A 7.96 mm stainless axle carries each driven wheel of an indoor robot, and it needs a plain bearing in the gearbox wall. Measure z outboard from the gearbox's joint plane. The housing is glass-filled nylon: a 10.94 mm seat from z 10 to its outer face at z 18, and a looser bore, 11.25 narrowing to 11.04 mm, from z 0 to 10. The axle's 11 mm collar faces you at z -0.2, and the end of the wheel hub, 12.4 mm across, at z 19.2.

The wheel presses with 65 N at z 22.5 and can push 45 N along the axle either way, at a radius of 36 mm. It turns at up to 122 rpm, in grease, in dry rooms. The bearing must stay put in the plastic. We use 4,000 a year.

The wheel hangs just outside the bearing, so length matters more than diameter. I use nearly all the room between collar and hub: 19 mm, with 0.2 mm left at each end. The mean pressure is 65 / (8 x 19) = 0.43 MPa at 0.05 m/s. Overhang and side push add a moment of 65 x 13 + 45 x 36 = 2,465 N mm, which brings the ends to about 5.6 MPa, still light for greased phosphor bronze.

The body is 11 mm across with an 8 mm bore, which leaves 0.04 mm for the axle. A 14 mm flange, 1 mm thick, rests on the housing and takes the hub's inward push. Outward push comes from the collar and would drive the bush out, so the seat length is knurled to bite into the nylon. A 0.3 mm chamfer starts it in its hole. Seat and bore are turned and reamed in one chucking, which keeps them concentric.

CAD program (build123d, mm):

```python
"""Bush. The knurl on its seat length, z 10 to 18, isn't drawn."""

from build123d import *

EDGE = 0.3  # chamfers and lead-ins
AXLE_D = 8
BUSH_D = 11
BUSH_L = 18
BUSH_FLANGE = (14, 1)


def outline(*corners):
    """A closed outline through (x, y) corners; a third number rounds that corner."""
    with BuildSketch() as sketch:
        with BuildLine():
            Polyline([corner[:2] for corner in corners], close=True)
        make_face()
        for x, y, radius in (corner for corner in corners if len(corner) == 3):
            fillet(sketch.vertices().sort_by_distance((x, y))[0], radius)
    return sketch.sketch


class Turned(BasePartObject):
    """A section of (radius, z) corners revolved about Z, all round or between two angles, in degrees from -Y toward +X."""

    def __init__(self, *corners, between=(90, 450), mode=Mode.ADD):
        face = Rot(0, 0, between[0] - 90) * (Plane.XZ * outline(*corners).face())
        super().__init__(Solid.revolve(face, between[1] - between[0], Axis.Z), mode=mode)


r, bore, (flange, t), c = BUSH_D / 2, AXLE_D / 2, BUSH_FLANGE, EDGE
with BuildPart() as bush:
    Turned((bore, 0), (r - c, 0), (r, c), (r, BUSH_L), (flange / 2, BUSH_L), (flange / 2, BUSH_L + t), (bore, BUSH_L + t))

result = bush.part
```
